Inside the end of a rotating auger drum lies a fixed tube with the auger's hydraulic motor. We need the tube's inner end, which holds both the auger's bearing and the motor. Zero is the end of the auger's core tube, outward positive.

The drum's bore is 150 mm. A rotating seal carrier, 108 mm across, ends at 22. The face seal's fixed ring needs a 9 mm deep seat with a 10 degree ramp, 95 mm at its widest, its floor at 33. The roller bearing is 85 mm outside and lies from 33 to 56. The motor's face is at 67: SAE A pilot of 82.55 mm, 6 mm high, two M12 screws 106.4 mm apart, and a 2 mm O-ring round the pilot. The fixed tube is 140 x 4 mm and begins at 59. Loads: 370 N m, and 5 kN of outward thrust. Slurry outside, oil inside. 60 a year.

The motor's spline runs inside the auger's shaft, so motor and bearing must share one axis. I therefore turn both seats in a single piece of S355 and let the welded tube be as rough as it likes.

From the auger's side come the seal's ramp with a small retaining lip, then the bearing's seat, 0.02 mm tight, up to a 76 mm bore. That step takes the 5 kN thrust. From the other side the motor's pilot enters an 82.6 mm recess 7 mm deep, with a 2.7 mm chamfer that squeezes the O-ring.

Outside, the largest diameter is 140 mm, 5 mm clear of the turning drum, and it narrows to 110 mm at the mouth, 2 mm from the seal carrier. A 131 mm spigot, 8 mm long, enters the tube, and a bevel beside it takes a weld flush with the tube.

The M12 threads are blind and 19 mm deep. At 370 N m each screw sees 3.5 kN sideways.

The part in FreeCAD (millimetres):

```python
"""Motor nose."""

import math
import FreeCAD as App
import Part
from FreeCAD import Vector

PITCH = {3: 0.5, 4: 0.7, 5: 0.8, 6: 1, 8: 1.25, 10: 1.5, 12: 1.75, 16: 2, 20: 2.5}  # ISO 261 coarse
G14, G38, G34 = (13.157, 1.337), (16.662, 1.337), (26.441, 1.814)  # ISO 228 pipe threads: diameter, pitch
TAP_DRILL = {G14: 11.8, G38: 15, G34: 24.5, (8, 1.25): 6.8, (12, 1.75): 10.2}  # all others: diameter less pitch
GRIP = 0.02
LARGE_SEAL = (73, 95)
SEAL_RAMP, RAMP_L, SEAL_LIP = 10, 7, 0.25  # the toric is wedged on a ramp of so many degrees and this length, behind a lip so high
SEAL_W, SEAL_SEAT, CARRIER_BACK = 20, 9, 5  # a pair as fitted, the depth of each ring's seat, the wall behind it
LEAD = 0.5  # lead-in chamfer
CRUSH = 2.7
B22209 = (45, 85, 23, 55)
BEARING_IN = CARRIER_BACK + SEAL_W
STUB_COLLAR_L = 8
AUGER_BEARING_AT = STUB_COLLAR_L + BEARING_IN
CARTRIDGE_MOUTH = AUGER_BEARING_AT - SEAL_SEAT
CARTRIDGE_D = 110
ABUTMENT_D = 76
MOTOR_POD_D = 140
MOTOR_POD_WALL = 4
MOTOR_POD_PILOT = 8
AUGER_MOTOR_AT = 67
TUBE_PLAY = 1
WELD_GROOVE = 4
SAE_A_SPIGOT = 82.55
SAE_A_BOLTS = 106.4


def polar(r, degrees):
    return r * math.cos(math.radians(degrees)), r * math.sin(math.radians(degrees))


def ring(d, count, start=0.0, z=0.0):
    """Places on a bolt circle."""
    return [Vector(*polar(d / 2, start + 360 * k / count), z) for k in range(count)]


def half_section(*corners):
    """The section of a round piece through corners (diameter, z), to be revolved about z."""
    points = [Vector(d / 2, 0, z) for d, z in corners]
    return Part.Face(Part.makePolygon(points + points[:1]))


def bore(piece, places, d, depth):
    """Plain holes down from the places, in the piece being built."""
    return piece.cut([Part.makeCylinder(d / 2, depth, p - Vector(0, 0, depth)) for p in places])


def drill(piece, places, d, depth):
    """Blind holes that end in the drill's point."""
    piece = bore(piece, places, d, depth)
    point = 0.3 * d
    return piece.cut([Part.makeCone(0, d / 2, point, p - Vector(0, 0, depth + point)) for p in places])


def tap_drill(thread):
    return TAP_DRILL.get(thread) or round(thread[0] - thread[1], 1)


def tap(piece, places, size, depth):
    """Blind metric threads, drilled three pitches deeper."""
    piece = drill(piece, places, tap_drill((size, PITCH[size])), depth + 3 * PITCH[size])
    return bore(piece, places, size, depth)


def crush_chamfer(d, z, way):
    """Corners of the O-ring's chamfer at the mouth of a bore d, which runs on from z along way."""
    return [(d + 2 * CRUSH, z), (d, z + way * CRUSH)]


def ramp_d(size, z):
    """The diameter of a face seal's ramp, z above the floor of its seat."""
    return size[1] - 2 * (RAMP_L - z) * math.tan(math.radians(SEAL_RAMP))


def seal_seat(size, floor, way=1):
    """Corners of the seat for one ring of a face seal: lead-in, retaining lip, and the ramp down to its floor. It opens along way."""
    d, lip = size[1], size[1] - 2 * SEAL_LIP
    return [(across, floor + way * z) for across, z in ((d + 0.5, SEAL_SEAT), (lip, SEAL_SEAT - 0.8), (lip, RAMP_L + 0.7), (d, RAMP_L), (ramp_d(size, 0), 0))]


def bearing_seat(size, mouth, way):
    """Corners of the seat for an outer ring, which runs from its mouth along way."""
    return [(size[1] + 2 * LEAD, mouth), (size[1] - GRIP, mouth + way * LEAD), (size[1] - GRIP, mouth + way * size[2])]


AUGER_SEATS = [*seal_seat(LARGE_SEAL, AUGER_BEARING_AT, -1), *bearing_seat(B22209, AUGER_BEARING_AT, 1), (ABUTMENT_D, AUGER_BEARING_AT + B22209[2])]
MOTOR_TUBE_AT = AUGER_MOTOR_AT - MOTOR_POD_PILOT

pilot = MOTOR_POD_D - 2 * MOTOR_POD_WALL - TUBE_PLAY
section = half_section(*AUGER_SEATS, (ABUTMENT_D, AUGER_MOTOR_AT - 7), (SAE_A_SPIGOT + 0.05, AUGER_MOTOR_AT - 7), *crush_chamfer(SAE_A_SPIGOT + 0.05, AUGER_MOTOR_AT, -1)[::-1],
                       (pilot - 2, AUGER_MOTOR_AT), (pilot, AUGER_MOTOR_AT - 1), (pilot, MOTOR_TUBE_AT), (pilot + 3, MOTOR_TUBE_AT), (MOTOR_POD_D, MOTOR_TUBE_AT - WELD_GROOVE),  # bevelled for a flush weld
                       (MOTOR_POD_D, MOTOR_TUBE_AT - 10), (CARTRIDGE_D + 18, AUGER_BEARING_AT), (CARTRIDGE_D, CARTRIDGE_MOUTH))
nose = section.revolve(Vector(0, 0, 0), Vector(0, 0, 1), 360)
nose = tap(nose, ring(SAE_A_BOLTS, 2, 90, AUGER_MOTOR_AT), 12, 19)

result = nose
Part.show(result)
```
